This part joins one end of a vacuum lifting cup's tubular handle to the pad, closes the tube airtight and carries the release valve. Measure from the pad's axis and the flat it stands on. Three M5 screws lie at a radius of 73 mm, at 0° and ±46.5°. The steel tube, 32 mm outside and 28 mm inside, ends at x = 51 with its axis 38 mm up. A 10 mm rubber nipple rises 13 mm at x = 61.5. The valve sits on the outer side, held by two M4 screws 41 mm apart at axis height that reach 3 mm in. Air passes to it 9 mm below the axis, inside a sealing ring of 9.2 mm bore, and its loose 4 mm ball must not shut the way. The load is 552 N, upward or sideways. It works wet and dusty; 20,000 a year.

One stamping in 3 mm S355 does all three jobs: its upright is the tube's end wall, and its foot takes the screws. The tube is welded on all round, which makes the joint airtight.

The upright narrows from 70 mm at the bend to a 20 mm radius round the tube, with small ears for the M4 threads. These are tapped after welding and have about four turns in the sheet.

The air port is a slot of 7 by 3 mm. A 4 mm ball rests on its long sides and leaves the ends open.

Two of the screws lie beside the upright, so the foot has horns that reach back to them. A notch frees each horn from the bend, with a 1.8 mm root radius. That root is the place to watch when the bracket is tested at 552 N.

An 11 mm cut-out runs through foot and bend for the nipple. The screw holes are 5.8 mm, to allow for weld distortion. Phosphate and powder coat follow the welding. Masks keep the powder out of the M4 threads and the tube's bore, and off both faces of the foot round the screw holes, so that the M5 screws clamp steel and not paint. Two 6 mm holes stand low in the upright.

The model, in FreeCAD:

```python
"""Valve bracket."""

from math import acos, atan2, cos, hypot, radians, sin, sqrt
import FreeCAD as App
import Part
from FreeCAD import Vector

M4 = 4
RING_Z = 20
NIPPLE_X = 61.5
SCREW_R, SCREW_ANGLE, SCREW_HOLE = 73, 46.5, 5.8  # coarse clearance for M5, since the handle is welded
FOOT_ANGLES = [-SCREW_ANGLE, 0, SCREW_ANGLE]  # the middle screw lies under the valve
AXIS_Z = 58
SHEET, BEND_R, UPRIGHT_X, UPRIGHT_W, CROWN_R = 3, 3, 51, 70, 20
FOOT_R, FOOT_L, HORN_X, HORN_Y, NOTCH_X, NOTCH_R = 81, 122, 41, 45, 67, 1.8
TIE_HOLE, TIE_Y, TIE_Z = 6, 23, 15  # two holes in the upright: diameter, distance from the middle, height
VALVE_SCREW_Y, UPRIGHT_EAR, CUTOUT_W = 20.5, 11, 11
PORT_DROP, PORT_L, PORT_W = 9, 7, 3  # a slot, so that the ball cannot shut it
BEND_H = BEND_R + SHEET
BEND_X = UPRIGHT_X + BEND_H
RISE = AXIS_Z - RING_Z


def polar(r, angle):
    return r * cos(radians(angle)), r * sin(radians(angle))


def make_sheet(parts):
    return Part.Face(Part.Wire(parts)).extrude(Vector(0, 0, SHEET))


def make_hole(x, y, diameter):
    return Part.makeCylinder(diameter / 2, SHEET, Vector(x, y, 0))


def make_slot(x, y, length, width):
    r = width / 2
    x1, x2 = x - length / 2 + r, x + length / 2 - r
    return make_sheet([
        Part.LineSegment(Vector(x1, y - r, 0), Vector(x2, y - r, 0)).toShape(),
        Part.Arc(Vector(x2, y - r, 0), Vector(x2 + r, y, 0), Vector(x2, y + r, 0)).toShape(),
        Part.LineSegment(Vector(x2, y + r, 0), Vector(x1, y + r, 0)).toShape(),
        Part.Arc(Vector(x1, y + r, 0), Vector(x1 - r, y, 0), Vector(x1, y - r, 0)).toShape(),
    ])


def corner_edges(sheet):
    # only the edges through the thickness have their middle at half of it
    return [e for e in sheet.Edges if abs(e.CenterOfMass.z - SHEET / 2) < 0.01]


def make_foot():
    rim_x = sqrt(FOOT_R**2 - (FOOT_L / 2) ** 2)
    half = [(BEND_X, UPRIGHT_W / 2), (NOTCH_X, UPRIGHT_W / 2), (HORN_X, HORN_Y), (HORN_X, FOOT_L / 2), (rim_x, FOOT_L / 2)]
    right = [Vector(x, -y, 0) for x, y in half]
    left = [Vector(x, y, 0) for x, y in reversed(half)]
    foot = make_sheet([
        Part.makePolygon(right),
        Part.Arc(right[-1], Vector(FOOT_R, 0, 0), left[0]).toShape(),
        Part.makePolygon(left + [right[0]]),
    ])
    foot = foot.makeFillet(NOTCH_R, [e for e in corner_edges(foot) if abs(e.CenterOfMass.x - NOTCH_X) < 0.01])
    foot = foot.makeFillet(2, [e for e in corner_edges(foot) if abs(e.CenterOfMass.y) > HORN_Y - 1])
    for angle in FOOT_ANGLES:
        foot = foot.cut(make_hole(*polar(SCREW_R, angle), SCREW_HOLE))
    return foot.cut(make_slot(BEND_X, 0, 2 * (NIPPLE_X - BEND_X) + CUTOUT_W, CUTOUT_W))


def make_upright():
    """Seen along the tube, with y = 0 at the underside of the foot."""
    w, h = UPRIGHT_W / 2, RISE - BEND_H
    lean = acos(CROWN_R / hypot(w, h)) - atan2(h, w)
    x, y = CROWN_R * cos(lean), RISE + CROWN_R * sin(lean)
    points = [Vector(-x, y, 0), Vector(-w, BEND_H, 0), Vector(w, BEND_H, 0), Vector(x, y, 0)]
    upright = make_sheet([
        Part.makePolygon(points),
        Part.Arc(points[-1], Vector(0, RISE + CROWN_R, 0), points[0]).toShape(),
    ])
    ears = make_slot(0, RISE, 2 * VALVE_SCREW_Y + UPRIGHT_EAR, UPRIGHT_EAR)
    upright = upright.fuse(ears).removeSplitter()
    ear_corners = [
        e
        for e in corner_edges(upright)
        if BEND_H + 1 < e.CenterOfMass.y < y - 1 and abs(abs(e.CenterOfMass.x) - VALVE_SCREW_Y) > 0.01
    ]
    upright = upright.makeFillet(1.5, ear_corners)
    for cutter in [
        make_slot(0, RISE - PORT_DROP, PORT_L, PORT_W),
        make_hole(0, BEND_H, CUTOUT_W),
        make_hole(-TIE_Y, TIE_Z, TIE_HOLE),
        make_hole(TIE_Y, TIE_Z, TIE_HOLE),
        make_hole(-VALVE_SCREW_Y, RISE, M4),
        make_hole(VALVE_SCREW_Y, RISE, M4),
    ]:
        upright = upright.cut(cutter)
    # stand it up: x to Y, y to Z, thickness to X
    upright.Placement = App.Placement(Vector(UPRIGHT_X, 0, 0), App.Rotation(Vector(1, 1, 1), 120))
    return upright


def bend_point(r, angle):
    x, z = polar(r, angle)
    return Vector(BEND_X + x, -UPRIGHT_W / 2, BEND_H + z)


outer = [bend_point(BEND_H, a) for a in (180, 225, 270)]
inner = [bend_point(BEND_R, a) for a in (270, 225, 180)]
profile = Part.Wire([
    Part.Arc(*outer).toShape(),
    Part.LineSegment(outer[-1], inner[0]).toShape(),
    Part.Arc(*inner).toShape(),
    Part.LineSegment(inner[-1], outer[0]).toShape(),
])
bend = Part.Face(profile).extrude(Vector(0, UPRIGHT_W, 0))
bend = bend.cut(Part.makeBox(FOOT_R, CUTOUT_W, BEND_H, Vector(0, -CUTOUT_W / 2, 0)))

result = bend.multiFuse([make_foot(), make_upright()]).removeSplitter()
Part.show(result)
```
